Our drone's spray lance comes apart by hand for transport. This piece is the female half of the joint, on the front section. Depths are from its mouth.

The male half has a shoulder that meets the mouth, an M16 x 1.5 thread 15 mm long, then an 11.96 mm nose that ends at 26. An O-ring on the nose, 12.5 mm across when free, lies between 20.5 and 23.7.

From the far side come a 22 mm carbon tube, to be bonded in, and inside it a steel paint tube. That one has an M8 x 1 end and a 5 mm bore, and reaches 10 mm past the carbon tube. It is screwed down on a copper seal 6.8 mm across and 3.5 mm long.

Paint stands at 207 bar. A push on the nozzle bends the joint with 21 N m. Sixty a year.

All features share one axis, so it is turned from 6061 bar, 30 mm across for a good grip by hand and 65 mm long.

From the mouth, the M16 thread runs 16.3 mm deep. Then a cone narrows from 13.4 to 12 mm and presses the O-ring in without cutting it. The sealing bore goes on to 26.5, half a millimetre past the nose, so the shoulder meets first. Paint pushes the halves apart with 20.7 x 113 = 2.3 kN, which the thread carries. The wall round the bore is 9 mm thick and sees 29 MPa.

At the other end a 22.1 mm seat, 21 mm deep, leaves room for glue round the carbon tube. Beyond it comes the M8 thread, with a flat floor for the copper seal. Between that floor and the sealing bore I keep a web of 4 mm, pierced only by the 5 mm paint way.

The part in FreeCAD (millimetres):

```python
"""Coupler socket. The front half; its mouth lies on z = 0."""

import math
import FreeCAD as App
import Part
from FreeCAD import Vector

LEAD = 0.5  # lead-in chamfer
LANCE_D = 22
LINER_D = 8
LINER_GRIP = 10
FINE = 1
PAINT_WAY, LINER_SEAL = 5, (6.8, 3.5)  # each end of a liner is screwed down on a copper seal with 3 N m, which gives 130 MPa, and locked with thread sealant
COUPLER_D = 30
COUPLER_L = (54, 65)
COUPLER_SEAT = (30, 21)
COUPLER_THREAD = (16, 1.5, 15)
COUPLER_NOSE = (12, 26)


def turn(profile):
    """Revolves a list of (diameter, height) about the z axis."""
    points = [Vector(d / 2, 0, z) for d, z in profile]
    section = Part.Face(Part.makePolygon(points + points[:1]))
    return section.revolve(Vector(0, 0, 0), Vector(0, 0, 1), 360)


def drill(d, start, end, lead=0):
    """A hole along the z axis; lead chamfers its mouth at start."""
    mouth = [(d, start)]
    if lead:
        mouth = [(d + 2 * lead, start), (d, start + math.copysign(lead, end - start))]
    return turn([(0, start), *mouth, (d, end), (0, end)])


TUBE_SEAT_D = LANCE_D + 0.1
LINER_THREAD, LINER_FLOOR = LINER_GRIP + 1.5, LINER_GRIP + LINER_SEAL[1]


def liner_port(body, mouth):
    """A liner's thread, and under it the flat floor for its seal."""
    body = body.cut(drill(LINER_D, mouth, mouth + LINER_THREAD))
    return body.cut(drill(LINER_D - FINE, mouth, mouth + LINER_FLOOR))


def coupler_barrel(length):
    return [(COUPLER_D - 1.6, -length), (COUPLER_D, 0.8 - length), (COUPLER_D, -0.5), (COUPLER_D - 1, 0)]


def coupler_socket(body, length, seat):
    body = body.cut(drill(TUBE_SEAT_D, -length, seat - length, LEAD))
    body = liner_port(body, seat - length)
    return body.cut(drill(PAINT_WAY, -length, length))


NUT_THREAD = COUPLER_THREAD[2] + 1.3
NUT_INSIDE = [(COUPLER_THREAD[0] - COUPLER_THREAD[1], -NUT_THREAD - 2.5), (COUPLER_NOSE[0] + 1.4, -NUT_THREAD - 2.5), (COUPLER_NOSE[0], -NUT_THREAD - 3.7), (COUPLER_NOSE[0], -COUPLER_NOSE[1] - 0.5)]

socket = turn([(0, -COUPLER_L[1]), *coupler_barrel(COUPLER_L[1]), (0, 0)])
socket = socket.cut(drill(COUPLER_THREAD[0], 0, -NUT_THREAD))
socket = socket.cut(turn([(0, 0), (NUT_INSIDE[0][0], 0), *NUT_INSIDE, (0, NUT_INSIDE[-1][1])]))
socket = coupler_socket(socket, COUPLER_L[1], COUPLER_SEAT[1])

result = socket.removeSplitter()
Part.show(result)
```
